- A pair holds a reducer's seat plate below a drive plate, so that the pinion sits close under its bearings.
- Datum: the reducer's axis, at the drive plate's underside. x runs along the rack.
- The seat plate's top must lie 50 below the datum, parallel to the drive plate.
- M10 screws come up through the seat plate into the drive plate at x = ±100, y = ±55, and pass this part on the way.
- The reducer's body is 142 square and needs free air round it. The seat plate is 160 long in y.
- An oiling pinion's M12 axle comes up through the seat plate at x = 82, y = 19, with an oil fitting on top. This part must stay clear of both.
- Peak load on each: 4.5 kN along x, 5.2 kN up or down from the drive's roll, and 1.6 kN more down.
- Indoors, oily.
- Two per track, 80 a year.

This is a spacer that must not rock. The load along x tries to tip it over its narrow side: 4.45 kN × 25 mm = 111 N m at each face. Two M10 screws at 25 kN each, less the 6.8 kN of pull, press a 20 mm wide face together. It stays closed up to 43 × 20/6 = 143 N m, so 20 is enough, and a much narrower bar would open.

The bar stands with its inner face 90 from the axis, 19 clear of the reducer and 2 clear of the oiling pinion's axle, so it can't grow inward. Its length of 140 puts 15 mm beyond each screw and stays within the seat plate.

It's sawn from S355 flat bar and then milled on both edges to 50. Sawn edges wouldn't do, because a difference in height between the two hangers tilts the pinion against its rack. Two 11 mm holes run right through the 50 mm height.

The part in CadQuery (millimetres):

```python
"""Seat hanger, about its own middle: its length lies along x here, but along y on the track. z = 0 is its lower face, on the seat plate."""

import cadquery as cq

HANGER = (140, 20, 50)
HANGER_SCREWS = 110
CLEAR = {5: 5.5, 6: 6.6, 8: 9, 10: 11, 12: 13.5, 16: 17.5, 20: 22}

hanger = (
    cq.Workplane("XY")
    .box(*HANGER, centered=(True, True, False))
    .faces(">Z")
    .workplane(origin=(0, 0, 0))
    .pushPoints([(-HANGER_SCREWS / 2, 0), (HANGER_SCREWS / 2, 0)])
    .hole(CLEAR[10])
)

result = hanger
```
